A freezer drawer needs a pull that folds flat, because the door closes 6 mm in front of the drawer's face. It swings up at least 90 degrees for use and falls back by itself.

It turns in two loops on the drawer front, centred 45 mm each side of the middle on one level axis. Each is 11 mm wide and 3.6 x 4 mm inside, open to the front plate, and closed over the pull at assembly. With that axis as datum, a label holder between the loops reaches 17.5 mm up and down. The face the drawer slides on is 24.5 mm below, and the sheet above is 25.7 mm up.

A gloved finger pulls at the middle, with up to 100 N when the drawer is frozen in. Temperatures go from -86 to 121 °C, with washing. We need 3,000 a year.

A wire bail folds flat and needs no separate pin: its own ends, turned inward by 13 mm, are the pivots. A CNC wire former makes it from 3 mm wire with four square bends in one plane.

The legs are 108 mm apart on centre, so they run 2 mm outside the loops and stop the bail from shifting out. The drop is 21.5 mm. The hanging bar then clears the label holder by 2.5 mm and the sliding face by 1.5 mm.

The jerk settles the material. Taken as a pinned span, 100 x 108/4 = 2,700 N·mm gives about 1,020 MPa. Hard stainless spring steel 301 yields near 1,100 MPa, and soft wire would stay bent. The bends have an inside radius of 3 mm, one wire thickness, and the ends are chamfered by 0.3 mm.

The price of folding flat is that the wire hangs about 0.7 mm off the front, so a glove's seam must pick it up.

The model, in build123d:

```python
"""Handle. A wire bail that hangs from the y axis, its ends turned inward."""

from build123d import *

WIRE, HANDLE_W, HANDLE_DROP = 3, 108, 21.5  # on the wire's centre line
HANDLE_R = 1.5 * WIRE  # hard wire takes no tighter corner
PIVOT_L, WIRE_CHAMFER = 13, 0.3  # the ends inside the loops

y = HANDLE_W / 2
with BuildPart() as handle:
    with BuildLine(Plane.YZ):
        FilletPolyline((PIVOT_L - y, 0), (-y, 0), (-y, -HANDLE_DROP), (y, -HANDLE_DROP), (y, 0), (y - PIVOT_L, 0), radius=HANDLE_R)
    with BuildSketch(Plane.XZ.offset(y - PIVOT_L)):
        Circle(WIRE / 2)
    sweep()
    chamfer(handle.faces().filter_by(GeomType.PLANE).edges(), WIRE_CHAMFER)

result = handle.part
```
